Four leg members carry an 8 kg drone on its two skids, and 1,200 are needed a year. Along the member, measured from the skid's axis, a lower fitting takes it from 16 to 36 mm, with an M2.5 cross screw at 28 mm. A 9 mm wide clamp ties it to a deck at 271 mm, and an upper fitting holds it from 366 to 386 mm. All three are bored for 20 mm round. The member leans 21 degrees from upright. In a 5 g landing the ground pushes up with 98 N for each member, at a foot 185 mm along the skid from it. It should be cheap to replace after a crash.

With three round clamps on one line, plain 20 mm tube is the natural answer: cut to 370 mm, it fills both end fittings to their floors. I saw it from phenolic laminate tube with a 1 mm wall, so a spare costs one cut and one drilled hole.

Across the skid, the worst place is the lower edge of the deck clamp. The part of the load that acts across the tube is 98 N × sin 21° = 35 N, at 266 mm: 9.4 N m. A 20 x 18 mm section has a modulus of 270 mm³, so it bends at 35 MPa. Along the skid, the foot's lever brings 98 N × 185 mm = 18 N m to the lower fitting. The skid between the members takes a share of that; if the member took it all, 18 N m × cos 21° = 17 N m would bend it, at 63 MPa at the fitting's mouth, and 18 N m × sin 21° = 6.5 N m would twist it, at a shear of 12 MPa. That should suit this laminate, but a drop test must confirm it.

A 2.7 mm hole goes through both walls 12 mm from the lower end, for the cross screw. It runs across the skid. Bending that way is small there, about 1 N m, and for bending along the skid the hole lies on the neutral line. The other end stays undrilled, since its clamp grips by friction.

The model, in OpenSCAD:

```openscad
// Strut. Its lower end is at z = 0, which is 16 mm along the member from the skid's axis.

$fn = 96;

CLEAR = 2.7;
TUBE_WALL = 1;  // the tubes are ground outside, to 0.05 under size at most
STRUT_D = 20;
STRUT_START = 16;
STRUT_LENGTH = 370;
TEE_BOLT = 28;
STRUT_HOLES = [TEE_BOLT - STRUT_START];
eps = 0.1;

module tube(diameter, length, holes, wall) {
    difference() {
        linear_extrude(length)
            difference() {
                circle(d = diameter);
                circle(r = diameter / 2 - wall);
            }
        for (z = holes)
            translate([0, 0, z])
                rotate([0, 90, 0])
                    cylinder(d = CLEAR, h = diameter + 2 * eps, center = true);
    }
}

tube(STRUT_D, STRUT_LENGTH, STRUT_HOLES, TUBE_WALL);
```
